This piece closes the right flank of a tow tractor's drive bay and holds up one side of the top deck. Coordinates are x from the centreline (right is negative), y back from the bumper, z from the floor, in mm.

- Below: a frame plate, top edge at z 258, x -385 to -400.
- Behind: a bulkhead, y 650 to 662, reaching x -392 and z 828.
- Above: the deck's underside at z 836, with M8 screws at (-345, 555) and (-345, 630). Together they pull up with 1.1 kN when a rider is thrown on the tiller.
- The hood ends at y 530. A stop button's nut, 32 across flats, hangs from it at (-288, 503) and must locate it.
- A battery connector sits outside at y 597, with M6 screws at z 525 and 560; two thick leads enter below it.
- A screen cable drops through a 26 mm grommet at (-290, 592).
- A hand opening takes a 76 × 56 mm plug at y 597 to 601, z 755.
- Dry indoor use; 150 a year.

Flank and deck support meet at a right angle, so one folded sheet does both jobs. I cut it from 8 mm S235 by laser and fold it once, with a 12 mm inside radius. It runs from y 532, just behind the hood, to y 662, and wraps the bulkhead for welding.

The top leg carries the two M8 threads. From it a tongue 58 mm wide reaches forward under the hood. Its 38 mm hole takes the stop button's nut, which measures 37 mm over its corners, and so locates the hood within about 0.5 mm.

The leads enter through a 70 × 70 mm window with 15 mm corners, which leaves 60 mm of the flank's width. The deck's pull acts 51 mm inside the wall: 1,100 × 51 = 56 Nm, or 88 MPa there, even without the bulkhead's help. The connector's M6 holes are tapped straight into the sheet.

The part in CadQuery (millimetres):

```python
"""Right cheek."""

import cadquery as cq

HALF = 400
SKIRT_Z = 258
BULK_Y, WALL_T = 650, 12
BAY_Y = BULK_Y + WALL_T
CHEEK_Y, CHEEK_T, CHEEK_R, CHEEK_IN = 532, 8, 12, 240
HAND_HOLE, HAND_HOLE_SIZE = (599, 755), (76, 56)
TOP_Z = 836
TOP_SCREWS = [(345, 555), (345, 630)]
WAY_R = 15
SMALL_WAY = 26
STOP_AT = (288, 503)
STOP_SEAT = 38
TONGUE_W = 58
ARM_AT = (-290, 592)
SOCKET_AT = (597, 510)
SOCKET_SCREWS = [(0, 15), (0, 50)]
LEAD_WINDOW = (70, 70)
LEAD_WINDOW_AT = (SOCKET_AT[0], 460)

bend = CHEEK_R + CHEEK_T

sheet = (
    cq.Workplane("XZ", origin=(0, BAY_Y, 0))
    .moveTo(HALF, SKIRT_Z)
    .lineTo(HALF, TOP_Z - bend)
    .tangentArcPoint((-bend, bend))
    .lineTo(CHEEK_IN, TOP_Z)
    .lineTo(CHEEK_IN, TOP_Z - CHEEK_T)
    .lineTo(HALF - bend, TOP_Z - CHEEK_T)
    .tangentArcPoint((CHEEK_R, -CHEEK_R))
    .lineTo(HALF - CHEEK_T, SKIRT_Z)
    .close()
    .extrude(BAY_Y - CHEEK_Y)
)

tongue = (
    cq.Workplane("XY", origin=(STOP_AT[0], CHEEK_Y, TOP_Z))
    .slot2D(2 * (CHEEK_Y - STOP_AT[1]) + TONGUE_W, TONGUE_W, 90)
    .extrude(-CHEEK_T)
)
hand_hole = (
    cq.Workplane("YZ", origin=(HALF, *HAND_HOLE))
    .slot2D(*HAND_HOLE_SIZE, 90)
    .extrude(-CHEEK_T)
)
top = cq.Workplane("XY", origin=(0, 0, TOP_Z))
stop_seat = top.pushPoints([STOP_AT]).circle(STOP_SEAT / 2).extrude(-CHEEK_T)
top_screws = top.pushPoints(TOP_SCREWS).circle(8 / 2).extrude(-CHEEK_T)

cheek = sheet.union(tongue).cut(hand_hole).cut(stop_seat).cut(top_screws).mirror("YZ")

arm_way = top.pushPoints([ARM_AT]).circle(SMALL_WAY / 2).extrude(-CHEEK_T)
lead_window = (
    cq.Workplane("YZ", origin=(-HALF, *LEAD_WINDOW_AT))
    .rect(*LEAD_WINDOW)
    .extrude(CHEEK_T)
    .edges("|X")
    .fillet(WAY_R)
)
socket_screws = (
    cq.Workplane("YZ", origin=(-HALF, *SOCKET_AT))
    .pushPoints(SOCKET_SCREWS)
    .circle(6 / 2)
    .extrude(CHEEK_T)
)

result = cheek.cut(arm_way).cut(lead_window).cut(socket_screws)
```
